- Soft stop for a prosthetic knee at full bend, between a metal crank and a metal bridge.
- Datum: the foot of the perpendicular from the knee axis to the contact plane, which lies 14 mm from the axis.
- Crank: flat, 44 mm wide, reaching 30 mm along the plane from the datum, with a 12.7 mm slot along its middle.
- Bridge: parallel flat 3 mm behind the contact plane, 48 mm wide, from 6.7 mm on one side of the datum to 33.7 mm on the crank's side. It can be recessed by up to 3 mm.
- Load: 100 N m about the knee axis when the wearer sits back on the heel. Crank and bridge must never touch.
- Sweat, rain, -10 to 45 °C.
- 30 a year; replaceable without tools for bonding.

Metal must not meet metal, and only 3 mm separate crank and bridge. I use the whole recess as well, which makes the pad 6 mm thick with 3 mm standing proud.

It covers nearly all of the crank's flat, at 26 × 43 mm. The crank turns into the pad, so pressure grows outward and acts at about 20 mm from the datum. 100 N m then gives 4.9 kN. With the slot taken off, about 770 mm² bear, at a mean of 6.4 MPa and about 11 MPa at the crank's end. Polyurethane of 90 Shore A carries that; I expect it to give about 1 mm, to be tested.

The shape is a plain rounded rectangle, so it is laser-cut from sheet without a mould. It is cut 0.3 mm oversize each way and grips its pocket by itself. Corners of about 5 mm radius let the pocket be milled with a stout cutter.

The model, in build123d:

```python
"""Flexion pad.

The origin is the middle of its underside, 17.5 mm from the datum on the crank's side and 6 mm behind the contact plane.
x runs outward along the crank, y across it, and z toward it.
"""

import math
from build123d import *

CORNERS = ((1, 1), (-1, 1), (-1, -1), (1, -1))
SOFT_PRESS = 0.3
FLEXION_PAD = (26, 43)
STOP_R = 5
STOP_T = 6


def blend(*corners):
    """An outline through corners (x, y, radius)."""
    area = sum(a[0] * b[1] - b[0] * a[1] for a, b in zip(corners, corners[1:] + corners[:1]))
    corners = corners if area > 0 else corners[::-1]
    edges, ends = [], []
    for before, (x, y, r), after in zip(corners[-1:] + corners[:-1], corners, corners[1:] + corners[:1]):
        here = Vector(x, y)
        u, v = (Vector(*before[:2]) - here).normalized(), (Vector(*after[:2]) - here).normalized()
        half = math.acos(max(-1, min(1, u.dot(v)))) / 2
        ends.append((here + u * (r / math.tan(half)), here + (u + v).normalized() * (r / math.sin(half) - r) if r else None, here + v * (r / math.tan(half))))
    for (a, top, b), (c, _, _) in zip(ends, ends[1:] + ends[:1]):
        edges += [Edge.make_three_point_arc(a, top, b)] if top else []
        edges += [Edge.make_line(b, c)] if (c - b).length > 1e-6 else []
    return Face(Wire(edges))


def rounded(length, width, r):
    return blend(*((x * length / 2, y * width / 2, r) for x, y in CORNERS))


def stop_plan(size, squeeze=0):
    return rounded(size[0] + squeeze, size[1] + squeeze, STOP_R + squeeze / 2)


size = FLEXION_PAD

with BuildPart() as part:
    extrude(stop_plan(size, SOFT_PRESS), STOP_T)

result = part.part
```
